The bare end of a prosthetic thumb presses against the fingertips with up to 15 N at its point, about 21 mm ahead of the shoulder where it joins the thumb's body. Behind that shoulder the body offers a pocket 7.8 mm wide, 9.2 mm high and 9.3 mm deep, crossed by a 2 x 12 mm half-length grooved pin 5 mm behind the shoulder, and the body's end is 14 mm wide and about 17 mm high. A rubber gaiter, stretched over the body up to the shoulder, covers the pin. Two rubber pads, 1 mm thick, are glued on: one 11 x 5.5 mm with round ends for holding, and one 7.6 mm long, tapering from 5.4 to 3.4 mm, that meets a finger's point in a pinch. It should come off when worn, and 60 are made a year.

A pinch bends the tip where it enters the body: 15 N x 21 mm is 0.32 N m. A tenon 7.6 mm wide and 9 mm high takes that with about 3 MPa. This suits printed PETG only if the layers run through the tenon, so the tip is printed on its side.

The tenon fits the pocket with 0.1 mm all round. Its end is chamfered by 0.6 mm so that it finds its way in. The cross hole is reamed 0.02 mm under the pin, whose grooved half bites into the plastic, so the pin grips here and, once the gaiter is rolled back, can be driven out from its plain end to change the tip.

From 14 x 18 mm at the shoulder the tip narrows to a rounded point 23.9 mm ahead. The holding pad lies in a shallow recess, whose edge keeps it from being rubbed off sideways. The recess runs out about 1 mm short of the pad's rear end, where glue alone holds it. At the point a flat, 47 degrees to the tip's length, turns the second pad toward the finger that it meets.

CAD program (CadQuery, mm):

```python
"""Thumb tip."""

import cadquery as cq

PRESS = 0.02  # a reamed hole is so much under its pin
LINK_PIN = 2
GRIP_PAD = (11, 5.5)
THUMB_TIP_ROWS = [(0, 9, -9, 14, 2), (8, 7.5, -8.9, 13.3, 2), (15, 4.7, -7.9, 11.7, 2), (21, 2, -4.8, 9, 1.8), (23.9, 0.6, -1.8, 5.4, 0.7)]
THUMB_TENON, THUMB_PIN_AT = (9, 7.6, 9), -5
THUMB_PAD_AT, THUMB_TIP_PAD_AT = (12.2, -7.9, -13), (21.2, -3.1, -47)


def pointed(rows):
    """A fingertip through rounded rectangles."""
    sections = []
    for x, top, bottom, wide, r in rows:
        corners = [(-wide / 2, bottom), (wide / 2, bottom), (wide / 2, top), (-wide / 2, top)]
        outline = cq.Wire.makePolygon([cq.Vector(x, y, z) for y, z in corners], close=True)
        sections.append(outline.fillet2D(r, outline.Vertices()))
    return cq.Workplane(obj=cq.Solid.makeLoft(sections))


def on_face(x, z, slope):
    """A place on a fingertip's underside, facing outward."""
    return cq.Workplane(cq.Plane(cq.Location((x, 0, z), (0, 180 + slope, 0))))


def pad_recess(place):
    return place.slot2D(GRIP_PAD[0] + 0.4, GRIP_PAD[1] + 0.4).extrude(4)


def tip_facet(place):
    """All that lies beyond the flat at a tip's point, which faces the opposite tip's in a pinch."""
    return place.rect(20, 20).extrude(4)


long, wide, high = THUMB_TENON
pin_hole = cq.Workplane("XZ", origin=(THUMB_PIN_AT, 0, 0)).circle((LINK_PIN - PRESS) / 2).extrude(20, both=True)

tip = (
    cq.Workplane("XY", origin=(-long, 0, 0))
    .box(long, wide, high, centered=(False, True, True))
    .faces("<X")
    .edges()
    .chamfer(0.6)
    .union(pointed(THUMB_TIP_ROWS))
    .cut(pin_hole)
    .cut(pad_recess(on_face(*THUMB_PAD_AT)))
    .cut(tip_facet(on_face(*THUMB_TIP_PAD_AT)))
)

result = tip
```
